- Job: end length of the straight seat for a gantry's guide rail and rack.
- Datum: x from the rail's mid-length, y from its centreline (minus is inboard), z = 0 under the rail.
- Rail: 28 mm wide, ends at x = 2,040; M8 every 80 mm, last at 2,000.
- Rack: 24 × 24, underside at z = 0, outer side at y = −96; horizontal M6 screws at z = 8 every 125.66 mm, last at 1,948.
- The next bed ends at x = 680.
- End stop: on z = 0, centred at x = 2,075; M10 at y = ±20, 8 mm dowels 20 mm either side in x.
- Two switches at x = 1,652 and 1,737, y = −58, z = 4: M3 threads, and a 12 mm way down for each lead.
- Below: a 250 mm wide welded steel surface at z = −15, straight only to 1.5 mm, ending at x = 2,137.
- Loads: 5 kN a guide block; 16 kN on the stop, 57 mm up.
- 40 a year.

The support is 1.5 mm out and the rail needs a true seat, so the bed must be levelled and then filled underneath. I make it 12 mm thick, which leaves 3 mm for poured epoxy.

Ten M6 screws hold it down, spaced 300 mm along two rows. A tapped M6 hole 25 mm from each takes a jack screw while it is levelled.

It is milled from normalised S235 flat, from x = 681 to 2,115, a length that an ordinary mill takes. One set-up cuts both seats and both shoulders, so rail and rack come out parallel. The rail leans on a step 4 mm high. The rack is screwed against a wall 15 mm high and 20 mm thick, which gives its M6 screws their thread.

Both shoulders end with the rail at 2,040, so that the stop stands on the plain seat. The switches sit on the 4 mm land between rail and rack. Their M3 threads are blind, and their leads drop straight through.

CAD program (FreeCAD, mm):

```python
"""Far right bed."""

import math

import FreeCAD as App
import Part
from FreeCAD import Vector

Y = Vector(0, 1, 0)
Z = Vector(0, 0, 1)
G_EIGHTH, G_QUARTER = 9.728, 13.157  # pipe threads, ISO 228
GLAND = 20  # M20 x 1.5, EN 60423
PITCH = {3: 0.5, 4: 0.7, 5: 0.8, 6: 1, 8: 1.25, 10: 1.5, 12: 1.75, 16: 2, GLAND: 1.5, G_EIGHTH: 0.907, G_QUARTER: 1.337}  # ISO 261
TAP_DRILL = {3: 2.5, 4: 3.3, 5: 4.2, 6: 5, 8: 6.8, 10: 8.5, 12: 10.2, 16: 14, GLAND: 18.5, G_EIGHTH: 8.8}
CLEARANCE = {3: 3.4, 4: 4.5, 5: 5.5, 6: 6.6, 8: 9, 10: 11, 12: 13.5, 16: 18}  # ISO 273, medium
COUNTERBORE = {3: 6, 4: 8, 5: 10, 6: 11, 8: 14, 10: 18, 12: 20}  # for ISO 4762 heads


class Holes:
    """Like holes that enter at the points `at` and run `along` for `depth`."""

    def __init__(
        self,
        d,
        at,
        along,
        depth,
        kind="drilled",  # or tapped, reamed
        blind=False,
        sink=0,  # diameter of the counterbore
        sunk=0,  # and its depth
    ):
        self.d, self.at, self.along, self.depth = d, at, along, depth
        self.kind, self.blind, self.sink, self.sunk = kind, blind, sink, sunk

    @property
    def drilled_depth(self):
        return self.depth + (3 * PITCH[self.d] if self.blind and self.kind == "tapped" else 0)

    def cylinders(self, d, depth):
        return [Part.makeCylinder(d / 2, depth, Vector(*p), self.along) for p in self.at]


def counterbored(m, at, along, depth, sunk=None):
    return Holes(CLEARANCE[m], at, along, depth, sink=COUNTERBORE[m], sunk=sunk or m + 1)


def tapped(m, at, along, depth, blind=False):
    return Holes(m, at, along, depth, "tapped", blind)


def reamed(d, at, along, depth, blind=False):
    return Holes(d, at, along, depth, "reamed", blind)


def drill(part, *patterns):
    """Cuts hole patterns into the part."""
    for holes in patterns:
        part = part.cut(holes.cylinders(holes.d, holes.depth))
        if holes.sink:
            part = part.cut(holes.cylinders(holes.sink, holes.sunk))
        if holes.drilled_depth > holes.depth:
            part = part.cut(holes.cylinders(TAP_DRILL[holes.d], holes.drilled_depth))
    return part


def row(count, pitch, middle=0):
    return [middle + (k - (count - 1) / 2) * pitch for k in range(count)]


def slab(xs, ys, zs):
    """A block between two values of each coordinate."""
    sizes = [abs(end - start) for start, end in (xs, ys, zs)]
    return Part.makeBox(*sizes, Vector(min(xs), min(ys), min(zs)))


RAIL_W = 28
RAIL_PITCH = 80
MODULE = 2
TOOTH = math.pi * MODULE
RACK = 24
RACK_HOLE_HEIGHT = 8
RACK_HOLE_TEETH = 20
DOWEL = 8
SWITCH_HOLES = [(-8, -5), (-8, 5)]
SWITCH_LEAD_HOLE, SWITCH_LEAD_X = 12, -42
X_RANGE = (-1275, 2325)
SLOW_DOWN, OVERRUN = 80, 5  # the switches trip so far before and beyond a software limit


def switch_places(flag, length, travel):
    """Limit, slow-down, slow-down and limit switch for a flag with its middle at `flag`; the first slow-down switch is also home."""
    low, high = flag - length / 2 + travel[0], flag + length / 2 + travel[1]
    return low - OVERRUN, low + SLOW_DOWN, high - SLOW_DOWN, high + OVERRUN


COLUMN_Y = 900
BED_T = 12
BED_SIDES, BED_JOINT, BED_GAP, BED_END = (-110, 30), 680, 1, 2115  # about the rail's middle
BED_RAIL_SHOULDER, BED_RACK_SHOULDER = 4, (20, 15)
BED_SCREWS, BED_SCREW_PITCH, BED_SCREW_Y, BED_SUNK, BED_JACK_X = 5, 300, (-34, 22), 7, 25
X_RAIL_L, X_RAIL_SCREWS = 4080, 51
X_RACK_TEETH, X_RACK_Y = 648, 792
X_STOP_X = 2075
X_STOP_HOLES = 40
X_SWITCH_Y = 842
BRIDGE_X = -220
SHAFT_X, X_RACK_LEAD = 140, 262
X_MIDDLE = BRIDGE_X + SHAFT_X + (X_RACK_TEETH / 2 - X_RACK_LEAD) * TOOTH  # of racks, rails and beds
X_FLAG = (90, 34, 25)
X_FLAG_X = -108
X_SWITCH_X = switch_places(BRIDGE_X + X_FLAG_X, X_FLAG[0], X_RANGE)


def bed_ends(end):
    """Of the middle bed (0), or of the one at an end (-1, 1)."""
    return (end * (BED_JOINT + BED_GAP), end * BED_END) if end else (-BED_JOINT, BED_JOINT)


def bed_screw_places(*ends):
    return [(x, y) for end in ends for y in BED_SCREW_Y for x in row(BED_SCREWS, BED_SCREW_PITCH, sum(bed_ends(end)) / 2)]


def bed_holes(end, switches=False):
    low, high = sorted(bed_ends(end))
    holes = {
        "rail": tapped(8, [(x, 0, 0) for x in row(X_RAIL_SCREWS, RAIL_PITCH) if low < x < high], -Z, BED_T),
        "rack": tapped(6, [(x, BED_RACK_Y, RACK_HOLE_HEIGHT) for x in row(X_RACK_TEETH // RACK_HOLE_TEETH, RACK_HOLE_TEETH * TOOTH) if low < x < high], Y, BED_RACK_SHOULDER[0]),
    }
    for name, line, top in zip(("inner", "outer"), BED_SCREW_Y, (BED_RAIL_SHOULDER, 0)):
        places = [(x, y, top) for x, y in bed_screw_places(end) if y == line]
        holes[name] = counterbored(6, places, -Z, BED_T + top, BED_SUNK + top)
        holes[f"{name} jacks"] = tapped(6, [(x + BED_JACK_X, y, z) for x, y, z in places], -Z, BED_T + top)  # their screws come out once the epoxy has set
    if end:
        holes["stop"] = tapped(10, [(end * X_STOP_X, y, 0) for y in row(2, X_STOP_HOLES)], -Z, BED_T)
        holes["dowels"] = reamed(DOWEL, [(x, 0, 0) for x in row(2, X_STOP_HOLES, end * X_STOP_X)], -Z, BED_T)
    if switches:
        places = [(x - X_MIDDLE, y) for x, y in X_SWITCH_PLACES if low < x - X_MIDDLE < high]
        holes["switches"] = tapped(3, [(x + u, y + v, BED_RAIL_SHOULDER) for x, y in places for u, v in SWITCH_HOLES], -Z, 7, blind=True)
        holes["leads"] = Holes(SWITCH_LEAD_HOLE, [(x + SWITCH_LEAD_X, y, BED_RAIL_SHOULDER) for x, y in places], -Z, BED_T + BED_RAIL_SHOULDER)
    return holes


BED_RACK_Y = X_RACK_Y + RACK / 2 - COLUMN_Y
X_SWITCH_PLACES = [(x, X_SWITCH_Y - COLUMN_Y) for x in X_SWITCH_X]
end = 1
switches = True

ends, (shoulder_w, shoulder_h) = bed_ends(end), BED_RACK_SHOULDER
under_rail = (ends[0], end * X_RAIL_L / 2) if end else ends
bed = slab(ends, BED_SIDES, (-BED_T, 0))
bed = bed.fuse(slab(under_rail, (BED_RACK_Y, -RAIL_W / 2), (0, BED_RAIL_SHOULDER)))
bed = bed.fuse(slab(under_rail, (BED_RACK_Y, BED_RACK_Y + shoulder_w), (0, shoulder_h)))
bed = bed.removeSplitter()
bed = drill(bed, *bed_holes(end, switches).values())

result = bed
Part.show(result)
```
